In a worn arm support, a coil spring surrounds a gas spring, and this part passes the coil's upper end load, 13 to 325 N, to the bolt through the gas spring's eye. Measured from the eye's centre, the eye is 14 mm across and 5 mm thick, its 10 mm neck runs down to a 15 mm body that starts 16 mm below, and the coil (22.5 mm outside, 16.5 mm inside) must end at that same level; on the bolt, a 10 mm round spacer fills each side from 2.5 to 12 mm out, where flat plates stand. It has to go on over the eye before the bolt is fitted, works in damp air under a cover, and is needed 100 times a year.

The coil pushes up and the spacers are the only firm thing above it, so the seat is a block trapped between the two and needs no fastening. I make it in sintered PA12, which gives the crossed slot and hollow in one piece without tooling.

It is 22.5 mm across, like the coil, which leaves 0.75 mm to each plate. It runs from 3 to 16 mm below the eye's centre. A slot of 14.6 × 5.6 mm goes right through, so the seat slips over the eye with 0.3 mm all round.

A 10 mm round hollow across the top drops 2 mm over the spacers. That centres the seat and keeps it from turning. The contact is about 8 × 7.5 mm on each spacer, so 325 N gives 325/120 = 2.7 MPa, which is low for nylon. The lower face is flat for the coil's closed end, and the top edge has a 2 mm chamfer.

The lower face has a recess 16 mm round and 0.5 mm deep over the gas spring's body. Without it the seat would have no clearance in height: from the hollow's floor to the lower face it measures 11 mm, and so does the space between the spacers and the body. Sintered 0.3 mm too tall, it would jam there and keep the bolt out of the eye; with the recess, such a seat still has 0.5 - 0.3 = 0.2 mm to spare. The coil, 16.5 mm inside, seats on the rim round it.

CAD program (CadQuery, mm):

```python
"""Spring seat. Slips over a gas spring's eye; the coil presses it up against the two eye spacers.

Origin at the eye's centre: +Y is up, and the bolt lies along Z.
"""

import cadquery as cq

SPRING_BODY = (16, 110)
SPRING_EYE_D = 14
SPRING_EYE_T = 5
COIL_D = 22.5
SEAT_TOP = 3
BODY_RECESS = (16, 0.5)  # diameter and depth: clears the gas spring's body if the seat is sintered too tall

EYE_SPACER_D = 10

seat = (
    cq.Workplane("XZ", origin=(0, -SEAT_TOP, 0))
    .circle(COIL_D / 2)
    .extrude(SPRING_BODY[0] - SEAT_TOP)
    .faces(">Y")
    .edges()
    .chamfer(2)
)
eye_slot = cq.Workplane("XZ").rect(SPRING_EYE_D + 2 * 0.3, SPRING_EYE_T + 2 * 0.3).extrude(COIL_D)
spacer_bore = cq.Workplane("XY").circle(EYE_SPACER_D / 2).extrude(COIL_D, both=True)
body_recess = (
    cq.Workplane("XZ", origin=(0, -SPRING_BODY[0], 0))
    .circle(BODY_RECESS[0] / 2)
    .extrude(-BODY_RECESS[1])
)

result = seat.cut(eye_slot).cut(spacer_bore).cut(body_recess)
```
